A cable window in the cheek of a robot's turret needs a plate across its upper part, on which users can fasten clips for their own cables.

The window is 70 mm wide and 174 mm high. Use its centre line and top edge as datum. The cheek has six M6 threads, at ±48 mm across and at 0, 35 and 70 mm below the top edge. The clips need five M6 threads: three at 12 mm to the front of the centre line, 12, 42 and 72 mm down, and two at 18 mm to the rear, 12 and 72 mm down. The lowest 90 mm of the window must stay open for the robot's own cables. Loads are cable weight and light tugs. One per robot, 1,500 a year.

This is a flat bridge with threads, so it is laser-cut from S235 plate and tapped. Folding would add nothing at these loads.

I make it 116 × 93 mm. The width leaves 10 mm outside the centres of the fixing holes. The height runs from 12 mm above the window's top edge to 81 mm below it, which holds the lowest screws and leaves 93 mm of the window open.

The thickness of 4.76 mm gives an M6 thread almost five turns, so clips can be screwed in without nuts behind the plate. Six 6.6 mm holes fit the cheek's threads. Corners have a 5 mm radius, and the plate is painted like the turret.

The model, in CadQuery:

```python
"""Clamp plate, drawn where it sits on the turret: x to the front, y to the left, z up.

The window's centre line is at x = -100 and its top edge at z = 578. The plate lies on the cheek's face at y = -68.
"""

import cadquery as cq

CLEARANCE = {3: 3.4, 4: 4.5, 5: 5.5, 6: 6.6, 8: 9, 10: 11, 12: 13.5, 16: 17.5}
THICK = 4.76

WEB_Y = -68
CLAMP_PLATE_SCREWS = [(x, z) for x in (-148, -52) for z in (508, 543, 578)]
CLIP_SCREWS = [(-88, 506), (-88, 536), (-88, 566), (-118, 506), (-118, 566)]  # for clips that hold a user's cables

plate = (
    cq.Workplane("XZ", origin=(0, WEB_Y, 0))
    .moveTo((-158 - 42) / 2, (497 + 590) / 2)
    .rect(158 - 42, 590 - 497)
    .extrude(THICK)
    .edges("|Y")
    .fillet(5)
    .faces("<Y")
    .workplane(origin=(0, 0, 0))
    .pushPoints(CLAMP_PLATE_SCREWS)
    .hole(CLEARANCE[6])
    .pushPoints(CLIP_SCREWS)
    .hole(6)
)

result = plate
```
